- One of two side plates of a caster fork on a slow field carrier. It joins the wheel's axle to the fork's crown.
- Datum: the axle's centre, 200 mm above the soil.
- Axle: an M20 bolt. It clamps the plate between a 26.9 mm spacer inside and its head or nut outside.
- Crown: a steel plate 16 mm thick and 130 mm long, centred 120 mm ahead of the axle, with its top face 236 mm above it. The cheek's inner face lies against the crown's 130 mm side.
- Load per cheek, at the axle: 3.1 kN upward on a bump with a side push, and 500 N sideways.
- Wet soil and stones.
- 80 needed a year.

The wheel trails its swivel by 120 mm, so the plate has to lean. I laser-cut it from 8 mm S355 as one flat blank, which needs no bending.

Round the axle it is a 36 mm radius with a 20.5 mm hole, which leaves nearly 26 mm of steel all round. From there it widens, and at the top it covers the crown's full length of 130 mm, where the bending is greatest. The side load gives 500 N x 220 mm = 110 N m at the crown. Across a 130 x 8 mm section that is 79 MPa, even if the axle bolt gives no help.

The top edge stops 228 mm above the axle, halfway up the crown's thickness. That leaves an 8 mm step for a fillet weld. The two top corners are rounded by 4 mm.

The part in build123d (millimetres):

```python
"""Fork cheek."""

import math
from functools import cache
from build123d import *

def sin(degrees):
    return math.sin(math.radians(degrees))


def cos(degrees):
    return math.cos(math.radians(degrees))


PLATE = 8
HEAVY = 16
CLEAR = {3: 3.4, 4: 4.5, 5: 5.5, 6: 6.6, 8: 9, 10: 11, 12: 13, 20: 20.5}
TRAIL = 120
FRONT_WHEEL_D = 400
CROWN_TOP = 436
CROWN_LENGTH = 130
CHEEK_NOSE = 36
CHEEK_HEIGHT = CROWN_TOP - HEAVY / 2 - FRONT_WHEEL_D / 2


@cache
def make_fork_cheek():
    """About the wheel's axle; the crown lies ahead by the trail."""
    with BuildPart() as cheek:
        with BuildSketch() as outline:
            rake = math.degrees(math.atan2(TRAIL, CHEEK_HEIGHT))
            nose = Vector(cos(rake), sin(rake)) * CHEEK_NOSE
            front, rear = -TRAIL - CROWN_LENGTH / 2, -TRAIL + CROWN_LENGTH / 2
            Polygon(-nose, nose, (rear, CHEEK_HEIGHT), (front, CHEEK_HEIGHT), (front, CHEEK_HEIGHT - 35), align=None)
            fillet(outline.vertices().group_by(Axis.Y)[-1], 4)
            Circle(CHEEK_NOSE)
            Circle(CLEAR[20] / 2, mode=Mode.SUBTRACT)
        extrude(amount=PLATE)
    return cheek.part


result = make_fork_cheek()
```
